The middle section of a micro servo's see-through housing aligns all its parts. From the underside's centre, with x toward the output, it joins a 22.8 x 12.2 mm lower cover at z 7.0 and a 22.6 x 12.0 mm upper cover at z 17.1. Lower-cover pegs of 1.0 mm and matching upper-cover holes sit at (-10.15, 4.85) and (10.15, -4.85); 1.2 mm screws pass at (-9.95, -4.65) and (9.95, 4.65).

From below come a motor at x -6.09 (10 mm can, 8 mm over its x flats, top z 16.0, 3.6 mm nose) and a 9 mm square potentiometer at x 5.3 (top z 15.1, two hooks). A fixed 1.13 mm pin is held at x -0.6 from z 14.2 to 17.6. A 1.43 mm shaft turns at x 5.3, where a 2.2 mm hub pushes down at z 16.5 with 50 N. Three 1.2 mm cores leave at the +x end through a 3.9 mm wide notch in the lower cover, and need gripping on its ledge at z 4.8. 300,000 a year.

Everything has to stay in line while a hub pushes on the middle, so I make one moulding in clear ABS with 1.0 mm walls and a 1.1 mm deck. All features open up or down, and only the shaft's bearing is sized afterwards, to 1.45 mm.

Motor and potentiometer push into pockets with round crush ribs, which take up the moulding tolerance. The hooks catch in windows through the deck. Below the hub, a 2.4 mm socket leaves a floor 1.4 mm thick; 50 N on the hub's 2.15 mm2 is 23 MPa there. The same floor is the shaft's bearing.

The pin has a blind seat 3.4 mm deep and 0.01 mm tight. The screws run in open corner grooves, which avoids thin walls round long holes. A 3.6 mm wide tongue reaches down to z 5.75 and squeezes the cores to 0.95 mm.

The model, in FreeCAD:

```python
"""Middle case."""

import math

import FreeCAD as App
import Part
from FreeCAD import Vector

Z = Vector(0, 0, 1)


def pitch_r(count, module):
    return count * module / 2


MOTOR_PINION_R, FIRST_WHEEL_R = pitch_r(10, 0.18), pitch_r(51, 0.18)
FIRST_PINION_R, SECOND_WHEEL_R = pitch_r(12, 0.2), pitch_r(47, 0.2)
OUTPUT_X = 5.3
PIN_X = OUTPUT_X - SECOND_WHEEL_R - FIRST_PINION_R
MOTOR_X = PIN_X - FIRST_WHEEL_R - MOTOR_PINION_R
LOWER_SEAM = 7.0
UPPER_SEAM = 17.1
FIRST_Z = 17.7
END_FLOAT = 0.05  # between the potentiometer's barbs and the ledges that hold them
CASE_FLOAT = 0.1  # between each end of a gear stack and the case
CASE_L, CASE_W = 22.8, 12.2  # at the lower seam
CORNER_R = 0.9
WALL = 1.0
DRAFT = 0.55
DECK = 1.1
ROOM_CORNER_R = 0.4
LEAD_IN, SEAT_LEAD_IN = 0.3, 0.15
POST_X, POST_Y, POST_R = 10.15, 4.85, 1.15
PEG_AT = [(-POST_X, POST_Y), (POST_X, -POST_Y)]
PEG_D, PEG_H, PEG_HOLE_D, PEG_HOLE_DEPTH, PEG_CHAMFER = 1.0, 1.1, 1.1, 1.3, 0.2  # short, for walls that fill
SCREW_X, SCREW_Y = 9.95, 4.65
SCREW_AT = [(-SCREW_X, -SCREW_Y), (SCREW_X, SCREW_Y)]
SCREW_D = 1.2
SCREW_GROOVE_D = 1.5
BORE_CHAMFER = 0.1
RUNNING_PLAY = 0.02  # of ground pin and shaft in their reamed bores
PIN_BORE = 1.15
PIN_GRIP = 0.01
PIN_D = PIN_BORE - RUNNING_PLAY
PIN_Z = 14.2
PIN_SEAT_D, PIN_PAD_D = PIN_D - PIN_GRIP, 2.4
SHAFT_BORE = 1.45
HUB_SOCKET_D, HUB_SOCKET_DEPTH = 2.4, 0.6  # holds the gear in place until the shaft is through it
MOTOR_D = 10
MOTOR_FLATS = 8
MOTOR_NOSE_D = 3.6
MOTOR_TOP = UPPER_SEAM - DECK
POT_W = 9.0
POT_CORNER = 1.8
HOOK_W = 2.0
HOOK_T = 0.45
HOOK_SLIT = 0.45
BARB = 0.4
BARB_Z = 16.3
DECK_BOSS_D, DECK_RIB_W, DECK_RIB_H = 3.8, 1.0, 0.9
POT_TOP = MOTOR_TOP - DECK_RIB_H
POCKET_DEPTH, POCKET_PLAY = 3.6, 0.1
CRUSH_RIB_D, CRUSH, CRUSH_RIB_PITCH = 0.8, 0.08, 4.0  # round ribs, whose crests the part flattens by CRUSH, and more as they close with the draft
CORING_D, CORING_Y = 1.6, 3.9
CORE_D = 1.2
LEAD_Z = 5.4
TONGUE_W = 3.6
PINCH = 0.25

pocket_z, tongue_z = MOTOR_TOP - POCKET_DEPTH, LEAD_Z + CORE_D / 2 - PINCH
rib_set_back = CRUSH_RIB_D / 2 - CRUSH


def inset(height):
    """How far the mould's draft brings a wall in over a height."""
    return height * math.tan(math.radians(DRAFT))


def arc_outline(arcs, z):
    """A closed wire of arcs (x, y, radius, start angle, end angle), with lines between those that don't meet."""
    def point(arc, angle):
        x, y, r = arc[:3]
        a = math.radians(angle)
        return Vector(x + r * math.cos(a), y + r * math.sin(a), z)

    edges = []
    for i, arc in enumerate(arcs):
        start, end = arc[3:]
        edges.append(Part.Arc(point(arc, start), point(arc, (start + end) / 2), point(arc, end)).toShape())
        following = arcs[(i + 1) % len(arcs)]
        p, q = point(arc, end), point(following, following[3])
        if p.distanceToPoint(q) > 1e-5:
            edges.append(Part.LineSegment(p, q).toShape())
    return Part.Wire(edges)


def with_opposite(arcs):
    """The arcs, and the same turned half round the origin."""
    return arcs + [(-x, -y, r, start + 180, end + 180) for x, y, r, start, end in arcs]


def rounded_outline(z, d=0.0):
    x, y, r = CASE_L / 2 - CORNER_R, CASE_W / 2 - CORNER_R, CORNER_R - d
    return arc_outline(with_opposite([(x, y, r, 0, 90), (-x, y, r, 90, 180)]), z)


def room_outline(z, d=0.0):
    """The inside of a case piece, between its corner posts."""
    x, y = CASE_L / 2 - WALL - ROOM_CORNER_R, CASE_W / 2 - WALL - ROOM_CORNER_R
    reach = POST_R + ROOM_CORNER_R
    across = POST_Y - y
    along = math.sqrt(reach ** 2 - across ** 2)
    t = math.degrees(math.asin(across / reach))
    r = ROOM_CORNER_R - d
    return arc_outline(with_opposite([
        (x, y, r, 0, 90),
        (-POST_X + along, y, r, 90, 180 - t),
        (-POST_X, POST_Y, POST_R + d, -t, t - 90),
        (-x, POST_Y - along, r, 90 + t, 180),
    ]), z)


def slot_outline(x, screw_x, screw_y, z, d=0.0):
    a = math.degrees(math.atan2(-screw_y, x - screw_x))
    r = SCREW_D / 2 - d
    return arc_outline([(screw_x, screw_y, r, a + 90, a + 270), (x, 0, r, a - 90, a + 90)], z)


def motor_body(grow, height, d):
    """The motor's outline raised from pocket_z, narrowing by d on each side."""
    r, w = MOTOR_D / 2 + grow, MOTOR_FLATS / 2 + grow
    top = pocket_z + height
    barrel = Part.makeCone(r, r - d, height, Vector(MOTOR_X, 0, pocket_z))
    section = Part.makePolygon([
        Vector(MOTOR_X - w, -MOTOR_D, pocket_z),
        Vector(MOTOR_X + w, -MOTOR_D, pocket_z),
        Vector(MOTOR_X + w - d, -MOTOR_D, top),
        Vector(MOTOR_X - w + d, -MOTOR_D, top),
        Vector(MOTOR_X - w, -MOTOR_D, pocket_z),
    ])
    return barrel.common(Part.Face(section).extrude(Vector(0, 2 * MOTOR_D, 0)))


def pot_outline(grow, z):
    w = POT_W / 2 + grow
    k = w - (POT_CORNER + grow * (2 - math.sqrt(2)))
    corners = [(w, -k), (w, k), (k, w), (-k, w), (-w, k), (-w, -k), (-k, -w), (k, -w), (w, -k)]
    return Part.makePolygon([Vector(OUTPUT_X + x, y, z) for x, y in corners])


def pot_body(grow, height, d):
    """The potentiometer's outline raised from pocket_z, narrowing by d on each side."""
    return Part.makeLoft([pot_outline(grow, pocket_z), pot_outline(grow - d, pocket_z + height)], True, True)


def crush_ribs(x, width, places):
    """Ribs on a pocket's walls, at places (offset along the wall, wall's angle)."""
    r = CRUSH_RIB_D / 2
    return [
        Part.makeCone(r, r + inset(POCKET_DEPTH), POCKET_DEPTH, Vector(x + width / 2 + rib_set_back, y, pocket_z))
        .rotated(Vector(x, 0, 0), Z, angle)
        for y, angle in places
    ]


def screw_grooves(end):
    """The two screws' ways along the corners, from the lower seam to the height end."""
    height = end - LOWER_SEAM
    r = SCREW_GROOVE_D / 2
    at = Vector(-SCREW_X, -SCREW_Y, LOWER_SEAM)
    groove = Part.makeCone(r, r - inset(height), height, at).rotated(at, Z, 45)
    return [groove, groove.rotated(Vector(0, 0, 0), Z, 180)]


def peg():
    part = Part.makeCylinder(PEG_D / 2, PEG_H)
    return part.makeChamfer(PEG_CHAMFER, [e for e in part.Edges if e.CenterOfMass.z > PEG_H - 0.01])


def peg_hole():
    hole = Part.makeCylinder(PEG_HOLE_D / 2, PEG_HOLE_DEPTH)
    return hole.fuse(Part.makeCone(PEG_HOLE_D / 2 + PEG_CHAMFER / 2, PEG_HOLE_D / 2, PEG_CHAMFER))


def hook_boxes(inner, outer, z, height):
    """Boxes at the potentiometer's two hooks, between two distances from its axis."""
    width = HOOK_W + 2 * POCKET_PLAY
    box = Part.makeBox(width, outer - inner, height, Vector(OUTPUT_X - width / 2, inner, z))
    return [box, box.rotated(Vector(OUTPUT_X, 0, 0), Z, 180)]


case_h, room_h = UPPER_SEAM - LOWER_SEAM, pocket_z - LOWER_SEAM
case = Part.makeLoft([rounded_outline(LOWER_SEAM), rounded_outline(UPPER_SEAM, inset(case_h))], True, True)
case = case.cut(Part.makeLoft([room_outline(LOWER_SEAM), room_outline(pocket_z, inset(room_h))], True, True))

# Pockets with crush ribs for motor and potentiometer, each open to a screw's groove, and cored out between them
half_pitch = CRUSH_RIB_PITCH / 2
motor_ribs = crush_ribs(MOTOR_X, MOTOR_FLATS, [(y, a) for a in (0, 180) for y in (-half_pitch, half_pitch)])
pot_ribs = crush_ribs(OUTPUT_X, POT_W, [(0, 0), (0, 180)] + [(y, a) for a in (90, 270) for y in (-half_pitch, half_pitch)])
for x, body, ribs, (screw_x, screw_y) in zip((MOTOR_X, OUTPUT_X), (motor_body, pot_body), (motor_ribs, pot_ribs), SCREW_AT):
    case = case.cut(body(POCKET_PLAY, POCKET_DEPTH, inset(POCKET_DEPTH)).cut(ribs))
    case = case.cut(body(LEAD_IN, 2 * LEAD_IN, 2 * LEAD_IN))
    case = case.cut(Part.makeLoft([
        slot_outline(x, screw_x, screw_y, pocket_z),
        slot_outline(x, screw_x, screw_y, MOTOR_TOP, inset(POCKET_DEPTH)),
    ], True, True))
for y in (-CORING_Y, CORING_Y):
    case = case.cut(Part.makeCone(CORING_D / 2, CORING_D / 2 - inset(POCKET_DEPTH), POCKET_DEPTH, Vector(PIN_X, y, pocket_z)))

# Deck: the motor's nose, and the gear pin's pad and seat
nose_at = Vector(MOTOR_X, 0, MOTOR_TOP)
case = case.cut(Part.makeCylinder(MOTOR_NOSE_D / 2, DECK, nose_at))
case = case.cut(Part.makeCone(MOTOR_NOSE_D / 2 + SEAT_LEAD_IN, MOTOR_NOSE_D / 2, SEAT_LEAD_IN, nose_at))
pad_top = FIRST_Z - CASE_FLOAT
case = case.fuse(Part.makeCylinder(PIN_PAD_D / 2, pad_top - UPPER_SEAM, Vector(PIN_X, 0, UPPER_SEAM)))
case = case.cut(Part.makeCylinder(PIN_SEAT_D / 2, pad_top - PIN_Z, Vector(PIN_X, 0, PIN_Z)))
case = case.cut(Part.makeCone(PIN_SEAT_D / 2, PIN_SEAT_D / 2 + BORE_CHAMFER, LEAD_IN, Vector(PIN_X, 0, pad_top - LEAD_IN)))

# The sensor shaft's bearing, on crossed ribs that seat the potentiometer, and the hub's socket, whose floor takes the thrust
rib_l, rib_w = POT_W + 2 * LEAD_IN, POT_W - HOOK_T
case = case.multiFuse([
    Part.makeCylinder(DECK_BOSS_D / 2, DECK_RIB_H, Vector(OUTPUT_X, 0, POT_TOP)),
    Part.makeBox(rib_l, DECK_RIB_W, DECK_RIB_H, Vector(OUTPUT_X - rib_l / 2, -DECK_RIB_W / 2, POT_TOP)),
    Part.makeBox(DECK_RIB_W, rib_w, DECK_RIB_H, Vector(OUTPUT_X - DECK_RIB_W / 2, -rib_w / 2, POT_TOP)),
]).removeSplitter()
case = case.cut(Part.makeCylinder(SHAFT_BORE / 2, UPPER_SEAM - POT_TOP, Vector(OUTPUT_X, 0, POT_TOP)))
case = case.cut(Part.makeCylinder(HUB_SOCKET_D / 2, HUB_SOCKET_DEPTH, Vector(OUTPUT_X, 0, UPPER_SEAM - HUB_SOCKET_DEPTH)))
case = case.cut(Part.makeCone(HUB_SOCKET_D / 2, HUB_SOCKET_D / 2 + LEAD_IN, LEAD_IN, Vector(OUTPUT_X, 0, UPPER_SEAM - LEAD_IN)))

# Windows for the hooks, and the rebates in which their barbs catch
window_end = POT_W / 2 + POCKET_PLAY / 2
for box in hook_boxes(window_end - HOOK_T - HOOK_SLIT - POCKET_PLAY, window_end, POT_TOP, UPPER_SEAM - POT_TOP):
    case = case.cut(box)
for box in hook_boxes(POT_W / 2, POT_W / 2 + BARB + POCKET_PLAY, BARB_Z - END_FLOAT, DECK):
    case = case.cut(box)

# Corners: two screw grooves that go on through the deck, and two pegs with a peg hole below each
for groove in screw_grooves(UPPER_SEAM):
    case = case.cut(groove)
for x, y in PEG_AT:
    case = case.cut(peg_hole().translated(Vector(x, y, LOWER_SEAM)))
    case = case.fuse(peg().translated(Vector(x, y, UPPER_SEAM)))

# Tongue that shuts the notch and pinches the lead
case = case.fuse(Part.makeBox(WALL, TONGUE_W, LOWER_SEAM - tongue_z, Vector(CASE_L / 2 - WALL, -TONGUE_W / 2, tongue_z)))

result = case.removeSplitter()
Part.show(result)
```
